- Spans two parallel plates of a rover's rocker and sets their distance. Eight of the fourteen in each rover also serve as the pivot of a suspension link.
- The plates' inner faces are 61 mm apart. Each has an 8 mm seat, 2 mm deep with a flat floor, and a clearance hole for an M4 screw behind it.
- The link turns on two plastic bushes of 8 mm bore. Each is 4 mm long and ends 0.25 mm from a plate.
- Load: 2 kN across the pin, shared by the two bushes. The link swings 8 degrees each way.
- Works in abrasive dust and drizzle.
- 28 a year.

One plain pin can do both jobs if its length sets the plates' spacing. It is 65 mm long: the 61 mm gap plus a 2 mm seat at each end. Screws pull the plates down onto its end faces, so the spacing does not depend on how hard they are tightened.

Stainless 303 keeps a smooth surface in the wet, which the plastic bushes need, and it turns and taps well. The diameter is 7.96 mm, for 0.04 mm of play in the bushes.

Strength is no problem, because the bushes sit beside the plates. Each passes 1 kN at about 3.3 mm from the middle of its seat, which gives some 70 MPa of bending where the pin is tapped. The pin is slender, so it is centred and turned against the tailstock. Both ends have M4 threads 9 mm deep and a small chamfer to find the seats.

The part in CadQuery (millimetres):

```python
"""Link axle. The inner link pin, and the spacer between the rocker plates."""

import cadquery as cq

PITCH = {3: 0.5, 4: 0.7, 5: 0.8}
SLIP = 0.04
PIN_D = 8
ROCKER_GAP = 61
AXLE_SEAT = 2


def pilot_drill(m, depth):
    """Diameter and depth of the drill that goes before the tap or reamer."""
    return m - PITCH[m], depth + 3 * PITCH[m]


def tapped(m, depth):
    d, pilot_depth = pilot_drill(m, depth)
    return (
        cq.Workplane("XZ")
        .polyline([
            (0, 0.3),
            (m / 2, 0.3),
            (m / 2, -depth),
            (d / 2, -depth),
            (d / 2, -pilot_depth),
            (0, -pilot_depth - 0.3 * d),
        ])
        .close()
        .revolve(360, (0, 0), (0, 1))
    )


AXLE_HALF = ROCKER_GAP / 2 + AXLE_SEAT

hole = tapped(4, 9).translate((0, 0, AXLE_HALF))

axle = (
    cq.Workplane("XY")
    .circle((PIN_D - SLIP) / 2)
    .extrude(AXLE_HALF, both=True)
    .faces("|Z")
    .edges()
    .chamfer(0.3)
    .cut(hole)
    .cut(hole.mirror("XY"))
)

result = axle
```
